This tray carries a microplate under a light detector and out through the reader's front. Datum: nest centre, rail carriage's top; x right, y rear, z up, mm.

Plates up to 128.2×86.0×15 stand at z 5, under a mask at z 20.8; fingers lift them out. The carriage offers M3 threads on a 20 square about (−30, 105), the drive nut's block at (2.5, 85) and (29.5, 85); its 22 flange rises to z 4 at y 90 to 93.5.

A 5.8 thick pusher occupies x 38–69, y 39–84 and swings 10° anticlockwise on an M3 shoulder screw at (46, 65). Its 3 mm pin hangs down at (64, 79), and its 3×21 spring lies behind, at z 7.5.

Home flags sit on faces at x −91 and y 128. The doorway spans x −93.5 to 74.5. Hands press mid-plate with 10 N. Keep reflections down. 200 a year.

The plate has to leave the reader while the rail stays inside, so the nest hangs 105 mm in front of the carriage. A hand's 10 N then tips it forward with 10 × 105 = 1,050 N mm. I mill the tray from 11 mm of 6061-T6 aluminium and anodise it black against reflections.

The nest is 128.4 × 86.2 mm, 0.2 mm over the largest plate, with a 1 mm lead-in. It is 6 mm deep, which puts the plate at z 5. A 116 × 74 mm window takes about 116 g off the overhang and leaves a 6 mm ledge. Relieved corners let the cutter through, and 40 mm notches at front and rear admit fingers.

The pusher lies in a pocket at the same depth, with a slot for its pin. Its spring sits in a 3.3 mm bore that an M4 plug closes. Another slot clears the nut's flange. At 163 mm wide, the tray has 2.5 mm each side in the doorway, and the home flag on its left 1.5 mm.

CAD program (build123d, mm):

```python
"""Carrier."""

from build123d import *

PARK = (105, -130)  # where the nest's middle stands in the whole reader, tray in; here the nest is drawn about the origin
SLIDE_X = 75
BLOCK_PITCH = 27
Y_SCREW_X = 46
Y_BLOCK = 85
CARRIER_X, CARRIER_Y, CARRIER_T, CARRIAGE_Y, TAIL_Y, ARM_Y = (-91, 72), 53, 11, 105, 128, 110
NEST, NEST_Z, NEST_WINDOW, LEAD_IN, GRIP_W, SIDE_TROUGH = (128.4, 86.2), 5, (116, 74), 1, 40, (18, 46, 8)  # SBS nest
PIVOT = (46, 65)
TRIP = (64, 79)
PUSHER_BACK = 84
PLUG_L = 5
HIGH = (Align.CENTER, Align.CENTER, Align.MAX)
CUT = Mode.SUBTRACT
Y = Vector(0, 1, 0)


def facing(x, y, z, way, across=None):
    return Plane(origin=(x, y, z), x_dir=across, z_dir=way).location


def square(pitch, x=0, y=0):
    return [(x + u * pitch / 2, y + v * pitch / 2) for u in (-1, 1) for v in (-1, 1)]


def patch(x, y, radius, mode=Mode.ADD):
    with Locations((sum(x) / 2, sum(y) / 2)):
        RectangleRounded(x[1] - x[0], y[1] - y[0], radius, mode=mode)


def bore(d, depth):
    Cylinder(d / 2, depth, align=HIGH, mode=CUT)


CARRIAGE_AT, NUT_X = (SLIDE_X - PARK[0], CARRIAGE_Y), SLIDE_X + Y_SCREW_X - PARK[0]
BLOCK_SCREWS = [(NUT_X + side * BLOCK_PITCH / 2, Y_BLOCK) for side in (-1, 1)]

left, right, neck = *CARRIER_X, CARRIAGE_AT[0] - 16
with BuildPart() as carrier:
    with BuildSketch() as plan:
        Polygon((left, -CARRIER_Y), (right, -CARRIER_Y), (right, ARM_Y), (36, ARM_Y), (36, TAIL_Y), (neck, TAIL_Y), (neck, CARRIER_Y), (left, CARRIER_Y), align=None)
        fillet(plan.vertices(), 3.5)
        RectangleRounded(*NEST_WINDOW, 5.5, mode=CUT)
        with Locations((NUT_X, Y_BLOCK + 8)):  # for the flange of the screw's nut
            SlotOverall(28, 7, mode=CUT)
        with Locations((TRIP[0] - 1, TRIP[1] + 1)):
            SlotOverall(9, 7, rotation=90, mode=CUT)
    extrude(amount=CARRIER_T)
    with BuildSketch(Plane.XY.offset(CARRIER_T)):
        Rectangle(*NEST)
    extrude(amount=NEST_Z - CARRIER_T, mode=CUT)
    chamfer(carrier.faces().sort_by(Axis.Z)[-1].inner_wires().sort_by(SortBy.LENGTH)[-1].edges(), LEAD_IN)
    with BuildSketch(Plane.XY.offset(CARRIER_T)):
        with GridLocations(NEST[0] - 2, NEST[1] - 2, 2, 2):
            Circle(3.5)
        patch((-GRIP_W / 2, GRIP_W / 2), (-CARRIER_Y - 10, CARRIER_Y + 8), 3.5)  # room for fingers or a gripper
        patch((PIVOT[0] - 10, right + 10), (32, PUSHER_BACK + 4), 3.5)
    extrude(amount=NEST_Z - CARRIER_T, mode=CUT)
    with BuildSketch(Plane.XY.offset(CARRIER_T)):  # side troughs
        with Locations((left + 13, 0)), GridLocations(1, 50, 1, 2):
            RectangleRounded(*SIDE_TROUGH[:2], 3.5)
    extrude(amount=-SIDE_TROUGH[2], mode=CUT)
    with Locations(*[(*at, CARRIER_T) for at in square(20, *CARRIAGE_AT) + BLOCK_SCREWS]):
        bore(6, 6)
        bore(3.4, CARRIER_T)
    with Locations((*PIVOT, NEST_Z)):
        bore(3, NEST_Z)
    with Locations((-54, 48.5, CARRIER_T)):  # marks well A1
        bore(2.5, 1)
    with Locations(facing(TRIP[0], ARM_Y, NEST_Z + 2.5, Y)):
        bore(4, PLUG_L + 2)
        bore(3.3, ARM_Y - PUSHER_BACK)

result = carrier.part
```
